Each of the four drive motors on our robot needs a pinion, so four a year.

Datum: the motor's mounting face, along its shaft.
- Shaft: 8 mm, with a 2 × 2 × 10 key from 11.5 to 21.5 whose top is 4.95 from the axis. The motor's pilot ends at 1.5. A push-on clip closes the shaft at 22.1.
- Housing wall: from 0 to 9.5, with a 19.1 opening round the shaft. The pinion goes on after the motor is screwed to the wall.
- Mating gear: 50 teeth, module 1.25, 14.5 degree pressure angle, profile shift −0.55, teeth from 12.6 to 22.1, centres 40.

The motor gives 2.42 N m stalled and runs at up to 5,310 rpm, with hard reversals. Grease only. The shop has a module 1.25 hob.

Centres of 40 mm at module 1.25 leave 14 teeth. So few teeth at 14.5 degrees would be badly undercut, so I shift the profile by +0.55. That nearly removes the undercut, and with the mating gear's −0.55 it keeps the centres.

The teeth are 10.5 mm wide, 1 mm more than the gear's. They end 2.1 mm from the housing wall. A 13.5 mm boss runs on through the opening and stops 0.2 short of the motor's pilot, which gives the bore 20.4 mm of length on the shaft.

At stall the teeth carry 2.42 / 0.00875 = 277 N and reverse often, so I take 42CrMo4, hobbed and then hardened. Hardening can distort the bore, which is therefore ground last, to 8.02 mm. Between keyway and tooth root 2.8 mm of steel remain.

The part in build123d (millimetres):

```python
"""Pinion. z = 0 is the teeth's end at the clip, 22.1 from the motor's mounting face; z runs toward the motor."""

import math
from build123d import *

IN = 25.4
ON_FACE = (Align.CENTER, Align.CENTER, Align.MIN)
BEARING_FLANGE_T = IN / 16
MODULE, PRESSURE_ANGLE, BACKLASH = 1.25, 14.5, 0.08  # the nearest hob to 20 diametral pitch
PINION = (14, 0.55)
GEAR_W = 3 / 8 * IN
WIDE_GEAR_W = IN / 2
GEAR_BOSS_H = 1.5
SMALL_BOSS_D = 13.5
GEAR_START = BEARING_FLANGE_T + 0.1
STAGE_ONE = GEAR_START + GEAR_BOSS_H + WIDE_GEAR_W  # where these teeth begin, from the housing's open side, which is 38 from the motor's face
HOUSING_DEPTH = 38
MOTOR_PILOT_H = 1.5
MOTOR_SHAFT_D = 8
KEY = 2
PINION_L = HOUSING_DEPTH - MOTOR_PILOT_H - 0.2 - STAGE_ONE


def polar(radius, angle):
    return radius * math.cos(angle), radius * math.sin(angle)


def tip_diameter(gear):
    return MODULE * (gear[0] + 2 + 2 * gear[1])


def gear_section(gear):
    """Involute teeth, with one tooth on +x."""
    teeth, shift = gear
    pressure, pitch_r = math.radians(PRESSURE_ANGLE), MODULE * teeth / 2
    base, tip, root = pitch_r * math.cos(pressure), tip_diameter(gear) / 2, pitch_r + MODULE * (shift - 1.25)
    involute = lambda angle: math.tan(angle) - angle
    thick = MODULE * (math.pi / 2 + 2 * shift * math.tan(pressure)) - BACKLASH
    half = lambda r: thick / (2 * pitch_r) + involute(pressure) - involute(math.acos(min(base / r, 1)))
    start = max(base, root + 0.25 * MODULE)
    flank = [(r, half(r)) for r in (start + (tip - start) * (k / 4) ** 1.5 for k in range(5))]
    foot = half(start) + 0.1 * MODULE / root
    with BuildSketch() as sketch:
        with BuildLine():
            for k in range(teeth):
                middle, following = (2 * math.pi * n / teeth for n in (k, k + 1))
                Line(polar(root, middle - foot), polar(start, middle - flank[0][1]))
                Spline(*[polar(r, middle - a) for r, a in flank])
                RadiusArc(polar(tip, middle - flank[-1][1]), polar(tip, middle + flank[-1][1]), -tip)
                Spline(*[polar(r, middle + a) for r, a in flank[::-1]])
                Line(polar(start, middle + flank[0][1]), polar(root, middle + foot))
                RadiusArc(polar(root, middle + foot), polar(root, following - foot), -root)
        make_face()
    return sketch.sketch


PINION_W, PINION_BORE, KEYWAY_TO = GEAR_W + 1, MOTOR_SHAFT_D + 0.02, MOTOR_SHAFT_D / 2 + KEY / 2


def keyed_bore():
    with BuildSketch() as bore:
        Circle(PINION_BORE / 2)
        Rectangle(KEYWAY_TO, KEY, align=(Align.MIN, Align.CENTER))
    return bore.sketch


gear = PINION
width = PINION_W
boss_d = SMALL_BOSS_D
boss_h = PINION_L - PINION_W
bore = keyed_bore()

with BuildPart() as part:
    extrude(gear_section(gear), amount=width)
    Cylinder(boss_d / 2, width + boss_h, align=ON_FACE)
    extrude(bore, amount=width + boss_h, mode=Mode.SUBTRACT)

result = part.part
```
